We need the fixed block that holds two syringes on a pump's steel deck. Datum: deck level, middle of the face toward the plungers; x points to the plungers, z up.

- Barrels of 7 to 42 mm lie along x at y = ±32. Their flanges bear on the datum face, with up to 209 N on one, 48 mm up.
- Two 5.95 mm rods, gripped 10 mm deep, at y = ±47.5, z = 11.5. Sliding friction pushes them into the block with up to 97 N in all.
- A bronze bush, 10 × 6 mm, at y = 0, z = 25.5.
- A 7.9 mm upright post slides at x = -31.5, y = 0; its clip lands on the block at z = 34.5. An O-ring, 7.65 × 1.78, wipes it at deck level.
- The deck has 8 mm pegs, 0.9 high, at x = -31.5, y = -44 and 54, and 4.5 mm holes at x = -53 and -14, y = ±20, for M4 screws from below. An O-ring, 5 × 1.5 mm, seals each screw at deck level.
- An M3 bracket on each side at x = -10, z = 28.5.

It is wiped with ethanol. 400 a year.

I mill the block from acetal, which stands ethanol and lets a post slide without a liner.

Two 90° grooves, 16 mm deep, centre every barrel. A 42 mm one touches 14.8 mm from the groove's middle, just inside the 16 mm edge.

The thrust goes into the deck's pegs. Even if one took it all, with the rods' friction, the pressure would be (209 + 97) / (8 × 0.9) = 43 MPa. The pegs' uneven spacing also stops the block going on backwards. The force 48 mm up, with the rods' share, tries to tip the block and loads each front screw with about 110 N, so the M4 threads are 15 mm deep.

The rod bores are 5.9 mm, a 0.05 mm press fit, and the bush bore is 9.9 mm. Both have lead-ins. The post runs in an 8 mm bore through the full height, with a 1.4 mm deep seat below that squeezes the O-ring. Shallow side steps carry the M3 threads.

The part in OpenSCAD (millimetres):

```openscad
// Holder. Origin: on the deck, in the middle of the face that the barrel flanges bear on.

$fn = 96;
eps = 0.01;

BACK = -57;
FRONT = 67;
HOLDER_L = 63;
HOLDER_H = 34.5;
VEE_Y = 32;
VEE_DEPTH = 16;
EDGE_BREAK = 1;
STEP_L = 38;
STEP_DEPTH = 2.5;
STEP_H = 12;
STEP_R = 6;
SPARE_HOLE = [-10, 28.5];  // M3 for a barrel flange bracket
SPARE_DEPTH = 5;
HOLDER_SCREWS = [for (x = [-53, -14], y = [-20, 20]) [x, y]];
HOLDER_PEGS = [for (y = [-44, 54]) [-HOLDER_L / 2, y]];  // they locate the block and take the thrust
PIT_D = 8.3;
PIT_DEPTH = 1.2;
BLOCK_TAP = 15;
TAP_RUNOUT = 2;
TAP_DRILL = [[3, 2.5], [4, 3.3]];
LEAD_IN = 0.4;
ROD_Y = 47.5;
ROD_Z = 11.5;
ROD_SEAT = 10;
ROD_PRESS_D = 5.9;  // for a press fit on the 5.95 mm rods
BUSH_D = 10;
BUSH_L = 6;
BUSH_SEAT = BUSH_D - 0.1;  // 1 % of strain in the acetal
SCREW_Z = 25.5;
POST_D = 8;
WIPER_SEAT = [12.5, 1.4];

// What drill and tap take out of a blind hole.
module tapped(d, depth) {
    translate([0, 0, -depth])
        cylinder(h = depth + eps, d = d);
    translate([0, 0, -depth - TAP_RUNOUT])
        cylinder(h = depth + TAP_RUNOUT + eps, d = lookup(d, TAP_DRILL));
}

// A reamed blind bore with its lead-in.
module seat(d, depth) {
    translate([0, 0, -depth])
        cylinder(h = depth + eps, d = d);
    translate([0, 0, -LEAD_IN])
        cylinder(h = LEAD_IN + eps, r1 = d / 2, r2 = d / 2 + LEAD_IN + eps);
}

module profile() {
    difference() {
        polygon([
            [BACK, 0],
            [FRONT, 0],
            [-BACK, HOLDER_H],
            [BACK + EDGE_BREAK, HOLDER_H],
            [BACK, HOLDER_H - EDGE_BREAK]
        ]);
        // 90 degree grooves for syringe barrels
        for (y = [-VEE_Y, VEE_Y])
            translate([y, HOLDER_H])
                circle(r = VEE_DEPTH, $fn = 4);
    }
}

module holder() {
    difference() {
        translate([-HOLDER_L, 0, 0])
            rotate([90, 0, 90])
                linear_extrude(HOLDER_L)
                    profile();

        // side steps
        for (side = [-1, 1])
            translate([0, side * (-BACK - STEP_DEPTH + 2 * STEP_R), HOLDER_H - STEP_H])
                linear_extrude(STEP_H + eps)
                    offset(r = STEP_R)
                        square([2 * (STEP_L + 1 - STEP_R), 2 * STEP_R], center = true);

        for (side = [-1, 1])
            translate([SPARE_HOLE[0], side * (-BACK - STEP_DEPTH), SPARE_HOLE[1]])
                rotate([-side * 90, 0, 0])
                    tapped(3, SPARE_DEPTH);

        for (y = [-ROD_Y, ROD_Y])
            translate([0, y, ROD_Z])
                rotate([0, 90, 0])
                    seat(ROD_PRESS_D, ROD_SEAT);
        translate([0, 0, SCREW_Z])
            rotate([0, 90, 0])
                seat(BUSH_SEAT, BUSH_L + 1);

        translate([-HOLDER_L / 2, 0, -eps]) {
            cylinder(h = HOLDER_H + 2 * eps, d = POST_D);
            cylinder(h = WIPER_SEAT[1] + eps, d = WIPER_SEAT[0]);
        }

        for (p = HOLDER_SCREWS)
            translate(p)
                rotate([180, 0, 0])
                    tapped(4, BLOCK_TAP);

        for (p = concat(HOLDER_SCREWS, HOLDER_PEGS))
            translate([p[0], p[1], -eps])
                cylinder(h = PIT_DEPTH + eps, d = PIT_D);
    }
}

holder();
```
